Design the right chassis wall of a tracked robot mower; 4,000 a year. X runs forward, Y left, Z up, from the floor midway between the track axles. The inner face lies at Y -137.

Side-view positions (X, Z):
- drive: 56 mm spigot at (182, 113), four M8 on an 85 mm circle at 45 degrees
- track frame: M10 at (-58, 160), (58, 160), (10, 98)
- 16 mm tool pivot: (289, 85)
- shelf: M6 at (-28, 272), (92, 272)
- cladding: M5 at (-205, 268), (30, 254), (190, 262)
- 10 mm cable bush: (-187, 268)

Upright screws (X, Y):
- outside at Z 292: M6 at (-162, -167), (61, -170); M5 at (-136, -161), (150, -161)
- inside at Z 300: battery M6 at (-198, -118)

The floor's underside is at Z 55, from X -296 to 247. Below Z 226 the belt runs from Y -158 outward. Loads: 80 N m torque and 940 N, 80 mm outboard, at the drive; 1,000 N at the pivot. Expect mud.

One flat wall can carry every side-view interface, and the upright screws need only small shelves. So I laser-cut it from 3 mm S355 and fold three tabs from its top edge: two outward to Y -181, above the belt, and one inward for the battery. No press tool is needed.

The drive torque gives 80 / 0.0425 / 4 = 470 N on each M8, which is 20 MPa on 8 x 3 mm. The 75 N m of bending there needs a trial. The pivot's 1,000 N on 16 x 3 mm is 21 MPa. Its hole is cut to 16.3 mm, and the nose of the wall runs on to X 309, leaving about 12 mm of steel ahead of it.

The lower edge hangs 5 mm below the floor, which leaves a corner for a fillet weld. Holes for clinch nuts serve the cladding and the tabs, so those screws go in from one side. The wall is powder-coated after welding.

The part in FreeCAD (millimetres):

```python
"""Tub side right."""

import math
import FreeCAD as App
import Part
from FreeCAD import Vector

SIDES = (1, -1)  # left, right
WALL = 3
SHEET = 3
CLEAR = {3: 3.4, 4: 4.5, 5: 5.5, 6: 6.6, 8: 9, 10: 11}  # clearance holes to ISO 273
CLINCH = {4: 5.4, 5: 6.4, 6: 8.7}  # holes for self-clinching nuts and standoffs
AXLE_X = 182
AXLE_Z = 113
POSTS = [(-58, 160), (58, 160), (10, 98)]
GEAR_PCD = 85
SPIGOT_D = 56
TUB_Y = 140
BELLY_Z = 55
TUB_REAR = -296
TUB_TOP = 292
TUB_IN = TUB_Y - SHEET
WELL_Z = 111
SHELF_SCREWS = [(-28, 272), (92, 272)]
WING_SCREWS, COVER_SCREWS = [(-162, 167), (61, 170)], [(-136, 161), (150, 161)]
PANEL_SCREWS = [(-205, 268), (30, 254), (190, 262)]
WHIP_LEAD = (-187, 268)
BATTERY = (166, 208, 192)
BATTERY_EAR, EAR_TAB_W, EAR_Z = (-198, 118), 28, WELL_Z + BATTERY[2] - WALL  # its ears are screwed to tabs of the tub
PIVOT = (289, 85)
PIVOT_D = 16
Z = Vector(0, 0, 1)
AT = {"z": lambda u, v, w: Vector(u, v, w), "y": lambda u, v, w: Vector(u, w, v), "x": lambda u, v, w: Vector(w, u, v)}


def polar(r, degrees, u=0, v=0):
    return u + r * math.cos(math.radians(degrees)), v + r * math.sin(math.radians(degrees))


def circle_of(d, count, start=0, u=0, v=0):
    return [polar(d / 2, start + 360 * k / count, u, v) for k in range(count)]


def corners(points):
    for a, b, c in zip([points[-1], *points], points, [*points[1:], points[0]]):
        p = Vector(b[0], b[1], 0)
        come = (p - Vector(a[0], a[1], 0)).normalize()
        go = (Vector(c[0], c[1], 0) - p).normalize()
        yield p, come, go, b[2] if len(b) > 2 else 0


def ring(points, level=0, axis="z"):
    """A closed wire through corners (u, v, radius), square to an axis."""
    def at(p):
        return AT[axis](p.x, p.y, level)

    turns = []
    for p, come, go, r in corners(points):
        half = math.acos(max(-1, min(1, come.dot(go)))) / 2
        run = r * math.tan(half) if r else 0
        mid = p + (go - come).normalize() * (r / math.cos(half) - r) if r else p
        turns.append((p - come * run, mid, p + go * run, r))
    edges = []
    for (a, mid, b, r), following in zip(turns, [*turns[1:], turns[0]]):
        if r:
            edges.append(Part.Arc(at(a), at(mid), at(b)).toShape())
        if (following[0] - b).Length > 1e-6:
            edges.append(Part.LineSegment(at(b), at(following[0])).toShape())
    return Part.Wire(edges)


def prism(points, start, end, axis="z"):
    """The outline drawn from start to end along an axis."""
    return Part.Face(ring(points, start, axis)).extrude(AT[axis](0, 0, end - start))


def holes(spots, d, start, end, axis="z"):
    return [Part.makeCylinder(d / 2, abs(end - start), AT[axis](u, v, start), AT[axis](0, 0, end - start)) for u, v in spots]


def folded(path, t, r=None):
    """The section of a sheet of thickness t whose middle follows the path, with bends of inner radius r."""
    r, line = r or t, [Vector(u, v, 0) for u, v in path]
    ways = [(b - a).normalize() for a, b in zip(line, line[1:])]
    faces = []
    for side in SIDES:
        face = []
        for p, come, go in zip(line, [ways[0], *ways], [*ways, ways[-1]]):
            q, turn = p + Z.cross(come + go) * (side * t / 2 / (1 + come.dot(go))), come.cross(go).z
            face.append((q.x, q.y, 0 if abs(turn) < 1e-9 else r + t * (turn * side < 0)))
        faces.append(face)
    return faces[0] + faces[1][::-1]


def tub_side(own_holes, own_d):
    outline = [(TUB_REAR + SHEET, BELLY_Z - 5, 6), (TUB_REAR + SHEET, TUB_TOP - 9, 3), (214, TUB_TOP - 9, 4), (214, 272, 10), (264, 234, 10), (264, 128, 20), (309, 102, 12), (309, 66, 12), (288, BELLY_Z - 5, 10)]
    middle = TUB_Y - SHEET / 2
    tab = folded([(middle, TUB_TOP - 20), (middle, TUB_TOP - SHEET / 2), (181, TUB_TOP - SHEET / 2)], SHEET)
    ear_tab = folded([(middle, TUB_TOP - 20), (middle, EAR_Z - SHEET / 2), (BATTERY_EAR[1] - 10, EAR_Z - SHEET / 2)], SHEET)

    side = prism(outline, TUB_IN, TUB_Y, "y")
    tabs = [prism(tab, x0 - 12, x1 + 12, "x") for (x0, _), (x1, _) in zip(WING_SCREWS, COVER_SCREWS)]
    tabs.append(prism(ear_tab, BATTERY_EAR[0] - EAR_TAB_W / 2, BATTERY_EAR[0] + EAR_TAB_W / 2, "x"))
    side = side.multiFuse(tabs).removeSplitter()

    cuts = holes([BATTERY_EAR], CLINCH[6], EAR_Z - SHEET, EAR_Z)
    cuts += holes([(AXLE_X, AXLE_Z)], SPIGOT_D + 0.4, TUB_IN, TUB_Y, "y")
    for spots, d in ((circle_of(GEAR_PCD, 4, 45, AXLE_X, AXLE_Z), CLEAR[8]), (POSTS, CLEAR[10]), (PANEL_SCREWS, CLINCH[5]), (SHELF_SCREWS, CLEAR[6]), ([PIVOT], PIVOT_D + 0.3), (own_holes, own_d)):
        cuts += holes(spots, d, TUB_IN, TUB_Y, "y")
    cuts += holes(WING_SCREWS, CLINCH[6], TUB_TOP - SHEET, TUB_TOP) + holes(COVER_SCREWS, CLINCH[5], TUB_TOP - SHEET, TUB_TOP)
    return side.cut(cuts).removeSplitter()


part = tub_side([WHIP_LEAD], 10)

result = part.mirror(Vector(0, 0, 0), Vector(0, 1, 0))
Part.show(result)
```
